- **Job:** joins two neighbouring primary terminals of a control transformer. A fitter moves two of these parts with a screwdriver to choose the input voltage. For 480 V both lie stacked on the middle pair of a row of four; for 240 V one lies on each outer pair.
- **Terminals:** level brass plates 10.5 mm wide, tapped M4. Their screws are 23.25 mm apart. Each plate is turned 4.75° from square to that line, in opposite directions. Spacing and height vary slightly.
- **Screws:** M4 x 8, with 8 mm pan heads.
- **Room:** the plates end 5.5 mm outboard of the screw centres. The coil's face is 7 mm inboard of the line between them.
- **Current:** 3.5 A continuous, about 17 A while contactors pull in.
- **Safety:** it must not slip out if a screw works loose.
- **Surroundings:** up to 95 °C.
- **Quantity:** 10,000 a year.

This is a flat brass strip with a closed eye at each end. An open fork would be quicker to move, but it could slide out from under a loose screw. With eyes, the fitter has to take the screws right out, and I accept that.

The 5 mm holes give an M4 screw 0.5 mm all round, so the pair takes up 1 mm of spacing error either way.  A round 9 mm eye stays within the 10.5 mm plate, whichever way that plate is turned.

At 0.6 mm thick, the least section is beside a hole: (9 - 5) x 0.6 = 2.4 mm², or 3.5 / 2.4 = 1.5 A/mm². Copper isn't needed at that level.  Thin strip also flexes to small differences in height.

At 10,000 a year, a compound die pierces and blanks each link in one stroke. Tumbling takes off the burrs, so that two links stack flat.

CAD program (CadQuery, mm):

```python
"""Link."""

from math import radians, sin
import cadquery as cq

PAPER = 0.15
TUBE_WALL = 1.5
BARRIER_T = 0.5
ENAMEL = 0.12
EVEN, LAY = cq.Vector(1, 1, 1), cq.Vector(1, 1, 0.7)  # how a contour grows under paper, and under wire
BORE = cq.Vector(29, 102, 1)  # contour of the coil's bore: half width, radius of the bowed ends, corner radius
TUBE = BORE + EVEN * TUBE_WALL


def wound(inner, count, gauge):
    """The outer contour of a winding on a contour."""
    layer = LAY * (AWG[gauge] + ENAMEL)
    pitch = layer + EVEN * PAPER
    return inner + pitch * (count - 1) + layer


AWG = {15: 1.45, 14: 1.63, 10: 2.59}
INNER_PRIMARY = wound(TUBE, 4, 15)
SECONDARY = wound(INNER_PRIMARY + EVEN * BARRIER_T, 3, 10)
OUTER_PRIMARY = wound(SECONDARY + EVEN * BARRIER_T, 4, 14)
COVER = OUTER_PRIMARY + EVEN * BARRIER_T
LUG_STEP = 9.5
SCREW_OUT = 12
BACKING_T = 0.8
LUG_SEAT = COVER.y + BACKING_T
LINK_T, LINK_EYE, LINK_WAIST, LINK_HOLE = 0.6, 9, 5, 5
LINK_PITCH = 2 * (LUG_SEAT + SCREW_OUT) * sin(radians(LUG_STEP / 2))

link = (
    cq.Workplane("XY")
    .rect(LINK_PITCH, LINK_WAIST)
    .extrude(LINK_T)
    .rarray(LINK_PITCH, 1, 2, 1)
    .circle(LINK_EYE / 2)
    .extrude(LINK_T)
    .edges("|Z")
    .filter(lambda e: abs(e.Center().y) > 1)
    .fillet(2)
    .faces(">Z")
    .workplane(origin=(0, 0, 0))
    .rarray(LINK_PITCH, 1, 2, 1)
    .hole(LINK_HOLE)
)

result = link
```
